Rain and waves must stay out of the pump bay of a small boat. The bay has a round lid, and this is the seal between lid and deck.

- Datum is the centre of the opening, which is 152 mm across.
- The lid is flat, 186 mm across and 8 mm thick.
- Six spacers, 6 mm across and 2 mm high, stand on a radius of 83 mm, at 30° from the bow line and every 60° after that. The lid seats on them, so 2 mm is the gap to fill. An M3 screw runs through lid, spacer and deck into a threaded insert, whose hole under the deck is blind, so no water gets into the bay that way.
- The deck under it is formed plastic sheet, not machined, so its height varies a little.
- The lid comes off for service; the seal should stay on the deck.
- 200 a year.

A formed deck is never quite flat, so the seal has to be soft enough to follow it under six small screws. Solid rubber would need far more force and could bow the lid. I choose closed-cell foam, which doesn't soak up water at its cut edges.

It is 3 mm thick and goes down to 2 mm on the spacers. That is a third of its height. Where the sheet dips by 0.5 mm, the foam is still squeezed by 0.5 mm, a sixth of its height; at 1 mm it would only touch the lid, and let water by. So the deck may dip 0.5 mm at most between the spacers.

The ring runs from the opening's edge at 152 mm out to 180 mm, a band 14 mm wide. The spacers then sit in its middle, in 6 mm holes, with 4 mm of unbroken foam on each side. Water that follows a screw still meets a closed band before the opening. The shape is flat, so it is cut by laser without a die, and bonded to the deck.

The part in CadQuery (millimetres):

```python
"""Round gasket."""

import cadquery as cq

ROUND_OPENING = 76  # radius
GASKET_T = 3
GASKET_W = 14
SPACER_D = 6

result = (
    cq.Workplane("XY")
    .circle(ROUND_OPENING + GASKET_W)
    .circle(ROUND_OPENING)
    .extrude(GASKET_T)
    .cut(
        cq.Workplane("XY")
        .polarArray(83, 30, 360, 6)
        .circle(SPACER_D / 2)
        .extrude(GASKET_T)
    )
)
```
